- Bottom of a desk-top box, and floor of its reward compartment. One is needed a year.
- Positions: x from the box's front face, y from its centre line.
- Side walls, 3 mm thick, stand with inner faces at y ±59 and lower edges level with the floor's underside. They can be notched to suit.
- The rear wall stands on the floor from x 157 to 160. A door is taped along the front edge at x 0.
- Four stick-on feet, 12 mm across, go under it at x 7 and 153, y ±55.
- Two M3 screws with 5.6 mm heads sit 66 mm above it at x 81.8, y ±37.6, and must be put in and driven from below.
- Load: 3 N of contents, and a 150 N blow that comes down the side walls, centred at x 95.5.
- Used indoors.

A flat plate with edge joints, made once, is a job for the laser: 3 mm acrylic, with no tooling. The plate fills the 118 mm between the walls and runs the full 160 mm, so that the rear wall can stand on it.

Five 14 mm tabs a side pass through the walls and end flush with their outer faces. I put the end tabs right at the corners, because the feet sit there and each then has solid sheet above it.

The blow decides whether 3 mm is enough. The rear feet take 61% of it, about 45 N each. A foot's middle is 5.5 mm from the wall's middle, so the tab sees 45 × 5.5 = 250 N·mm. Over 14 × 3²/6 = 21 mm³ that is 12 MPa, which acrylic carries easily.

Two 7 mm holes let the screws and the driver through.

The part in OpenSCAD (millimetres):

```openscad
// Floor.

$fn = 96;

WIDTH = 124;
DEPTH = 160;
SHEET = 3;
INNER = WIDTH - 2 * SHEET;
FINGER = 14;
FLOOR_FINGERS = [for (k = [0:4]) FINGER / 2 + k * (DEPTH - FINGER) / 4];
BUTTON_X = 95.5;
BOLT_R = 40;  // the screws of the box stand on this circle
PILLAR_ANGLES = [110, 250];  // the two screws that are driven from below, through the floor
DRIVER_HOLE = 7;

// A panel between the side walls, from start to end along x, with fingers through both walls.
module fingered(start, end, fingers) {
    translate([start, -INNER / 2])
        square([end - start, INNER]);
    for (x = fingers)
        translate([x, 0])
            square([FINGER, WIDTH], center = true);
}

linear_extrude(SHEET)
    difference() {
        fingered(0, DEPTH, FLOOR_FINGERS);
        for (a = PILLAR_ANGLES)
            translate([BUTTON_X + BOLT_R * cos(a), BOLT_R * sin(a)])
                circle(d = DRIVER_HOLE);
    }
```
